A core leaves a window in the side of a welding robot's hollow iron arm, 56 mm wide and 104 long with nearly half-round ends, and this part keeps spatter and dust out of it. Round the window lies a milled face of 96 × 144 mm with ends of the same form, and two M6 threads stand on the long centre line, 61 mm either side of the middle. Nothing loads the part but its own weight and the arm's movements; 400 are wanted a year.

With no load and a flat seat, the cheapest sound answer is a flat plate: 2 mm DC01, laser-cut and powder-coated, without a bend or tool of its own.

It is 90 × 138, so it laps the window by 17 all round and stays 3 inside the edge of the milled face, where a small shift won't show or overhang. The corner radius of 44 makes the ends almost half-round, following the window and the face.

Two 6.6 mm holes on the centre line match the threads. They lie beyond the window's ends, where the lap is solid, and leave 4.7 mm to the plate's edge. Two screws are enough for a plate this stiff and light.

The model, in CadQuery:

```python
"""Long cover."""

import cadquery as cq

CLEAR = {3: 3.4, 4: 4.5, 5: 5.5, 6: 6.6, 8: 9, 10: 11, 12: 13.5, 16: 17.5}
wide, long = 56, 104
WINDOW_LAP = 17
THIN = 2

window_holes = [(0, k * (long / 2 + 9)) for k in (-1, 1)]

result = (
    cq.Workplane("XY")
    .box(wide + 2 * WINDOW_LAP, long + 2 * WINDOW_LAP, THIN, centered=(True, True, False))
    .edges("|Z")
    .fillet(wide / 2 + WINDOW_LAP - 1)
    .faces(">Z")
    .workplane(origin=(0, 0, THIN))
    .pushPoints(window_holes)
    .hole(CLEAR[6])
)
```
